- One ground path in a high-speed cable socket, from a plug's spring to a solder pad.
- Datum: mouth plane y = 0, board's face z = 0; mm.
- Plug spring: slides rearward along the top with about 0.3 N. It needs a face 0.30 wide at z = 2.725, from y = 1.82 to 4.15, and must not catch the front end. 50 matings.
- Plastic: a tongue with its top at z = 2.675 holds the front; a body holds the path from y = 4.15 and ends at z = 0.845 above the board.
- Solder pad: y = 8.5 to 9.4. Another row's feet occupy the board up to y = 7.7.
- Neighbours: 0.50 pitch, at least 0.15 between metal; pairs beside it should see 85 ohms.
- Electrical: 0.5 A, 30 milliohms at most.
- Reflow at 260 °C.
- 7,000,000 a year.

Nothing here has to spring, so conductivity decides the metal: hard copper strip, 0.15 thick. The path is about 10 mm long and 0.20 wide at its narrowest, which gives some 5 milliohms.

At seven million a year it is stamped in a comb with its row and plated on the reel: gold on the blade for wear, tin on the foot for soldering.

The blade stands 0.05 above the tongue, with the other 0.10 of its thickness held in plastic. Its front 0.35 dives at 30°, which buries the end where a spring could catch it.

Behind y = 4.15 the strip narrows to 0.20, because the surrounding plastic would otherwise pull the pairs' impedance down. Below the plastic it widens to 0.26, leaving 0.24 to the next tail. Bends have a 0.25 inside radius. The leg passes behind the other row's feet and turns into a foot with 0.65 of flat on the pad.

The part in FreeCAD (millimetres):

```python
"""Upper ground contact."""

from math import cos, radians, sin, tan

import FreeCAD as App
import Part
from FreeCAD import Vector

MOUTH_H = 2.83
MOUTH_DEPTH = 4.15  # the plug's stop
TONGUE_T = 1.08
BLADE_W = 0.3
GROUND_REACH = 2.42
SHEET = 0.3
SHELL_L, ROOF_Z = 9, 3.9
STRIP, CONTACT_R = 0.15, 0.25
LEG_Y, TAIL_W, TAIL_L = 8.5, 0.26, 0.9  # legs and solder feet
TIP_L, TIP_DIP = 0.35, 30  # the tip dives into the tongue, so that the plug cannot lift it
NECK_W = 0.2  # narrower inside the plastic, for 85 ohms a pair
FIT = 0.075
BELLY_Z = ROOF_Z - MOUTH_H - 2 * SHEET
MID_Z = (ROOF_Z + BELLY_Z) / 2
BASE_Z = BELLY_Z + SHEET + FIT
BLADE_Z = MID_Z + (TONGUE_T - STRIP) / 2

# middle of the tip's end, and the bend where the tip meets the blade, as (y, z)
half = STRIP / 2
dip = radians(TIP_DIP)
y, z = MOUTH_DEPTH - GROUND_REACH, BLADE_Z
tip_y, tip_z = y - TIP_L * cos(dip), z - TIP_L * sin(dip)
miter = half * tan(dip / 2)

# corners on the outside and the inside of the bends: tip, knee, heel
outer = [(y - miter, z + half), (LEG_Y, z + half), (LEG_Y - STRIP, 0)]
inner = [(y + miter, z - half), (LEG_Y - STRIP, z - half), (LEG_Y, STRIP)]

profile = [
    (tip_y - half * sin(dip), tip_z + half * cos(dip)),
    outer[0],
    outer[1],
    inner[2],
    (LEG_Y + TAIL_L, STRIP),
    (LEG_Y + TAIL_L, 0),
    outer[2],
    inner[1],
    inner[0],
    (tip_y + half * sin(dip), tip_z - half * cos(dip)),
]
points = [Vector(-BLADE_W / 2, *point) for point in profile]
wire = Part.makePolygon(points + points[:1])
contact = Part.Face(wire).extrude(Vector(BLADE_W, 0, 0))

for corners, radius in ((outer, CONTACT_R + STRIP), (inner, CONTACT_R)):
    edges = [
        edge for edge in contact.Edges
        if any((edge.CenterOfMass - Vector(0, *corner)).Length < 1e-5 for corner in corners)
    ]
    contact = contact.makeFillet(radius, edges)

# behind the blade it narrows to the neck, and widens to the tail where it leaves the plastic
for width, base in ((TAIL_W, 0), (NECK_W, BASE_Z)):
    for x in (-width / 2 - BLADE_W, width / 2):
        side = Part.makeBox(BLADE_W, SHELL_L, ROOF_Z, Vector(x, MOUTH_DEPTH, base))
        contact = contact.cut(side)

result = contact.removeSplitter()
Part.show(result)
```
